Behind the clear visor of a toy astronaut's helmet sits his face. This part is that face, and it also carries the visor. Datum: the helmet's flat front rim and its axis; distances forward are positive, in mm.
- Helmet: a round opening with four crush ribs on a 12.60 circle, 2.6 deep.
- Visor: two clear pegs, 2.0 thick, 3.3 to each side of the axis. They reach back to 0.2 in front of the rim, and should be seen as the eyes.
- The visor's hollow is 13.6 across at the rim and domed, 3.6 deep at its middle.
- Both joints hold by friction alone and are pushed together by a child.
- 100,000 rovers a year, one face each.

Two press fits in a piece the size of a shirt button call for ABS and an injection mould.

At the back, a ring 12.69 mm across and 2.4 mm long pushes into the helmet, 0.09 mm tight on its ribs. It is a thin tube with a wall of about 1.2 mm, not a solid plug, so it gives a little and doesn't sink.

In front, a shallow dome, 13.4 mm across and 2.3 mm high, covers the helmet's edge and fits inside the visor's hollow. Two ribbed holes go right through it for the visor's pegs, which then show as eyes against the coloured face. Being open at the back, the holes can't stop the pegs before the visor seats.

The mould's gate leaves a stub on the rim, where the visor is only 0.1 mm away. So the chin is cut flat, 6.4 mm from the axis, and the stub has 0.4 mm of room there.

The model, in CadQuery:

```python
"""Face plate."""

from math import sqrt
import cadquery as cq

WALL = 1.2
PRESS = 0.01  # a peg is so much larger than a plain socket, about 17 N each; such pegs locate pieces that a barb, lip or neighbour locks
RIB_PRESS, RIB_HIGH, RIB_ARC = 0.09, 0.12, 20  # four crush ribs grip a peg that holds by itself
LEAD = 0.3  # lead-in chamfer
SEAT_L = 3.0
SMALL_PEG_D = 2.0
HELMET_BORE = 12.6
EYE_X = 3.3
CHIN_FLAT = 6.4  # from the face plate's centre; keeps its gate's stub off the visor


def ribbed_socket(at, d, depth=SEAT_L):
    """Only its four narrow ribs touch the peg. They crush, which keeps the boss round them under 20 MPa."""
    r = (d + PRESS - RIB_PRESS) / 2
    socket = cq.Workplane("XY").circle(r).extrude(depth)
    flute = (
        cq.Workplane("XZ")
        .moveTo(r - 0.2, 0)
        .rect(0.2 + RIB_HIGH, depth, centered=False)
        .revolve(90 - RIB_ARC, (0, 0, 0), (0, 1, 0))
    )
    for k in range(4):
        socket = socket.union(flute.rotate((0, 0, 0), (0, 0, 1), 90 * k + RIB_ARC / 2))
    return socket.translate((at[0], at[1], at[2] - depth))


def dome(r, z0, z1, low):
    """Spherical cap from z0 to z1, on a cylinder that starts at low."""
    sphere_r = (r**2 + (z1 - z0) ** 2) / (2 * (z1 - z0))
    middle = (r / 2, z1 - sphere_r + sqrt(sphere_r**2 - (r / 2) ** 2))
    return (
        cq.Workplane("XZ")
        .moveTo(0, low)
        .lineTo(r, low)
        .lineTo(r, z0)
        .threePointArc(middle, (0, z1))
        .close()
        .revolve(360, (0, 0, 0), (0, 1, 0))
    )


r = HELMET_BORE / 2
chin = cq.Workplane("XY").box(20, 20, 20).translate((0, -CHIN_FLAT - 10, 0))
peg = (
    cq.Workplane("XY", origin=(0, 0, -2.4))
    .circle(r + RIB_PRESS / 2)
    .extrude(2.4 + 0.2)
    .faces("<Z")
    .edges()
    .chamfer(LEAD)
)
hollow = cq.Workplane("XY", origin=(0, 0, 0.2)).circle(r - WALL).extrude(-3)

face = dome(r + 0.4, 0.6, 2.3, 0).cut(chin).union(peg).cut(hollow)
for s in (-1, 1):
    face = face.cut(ribbed_socket((s * EYE_X, 0, 2.6), SMALL_PEG_D))

result = face
```
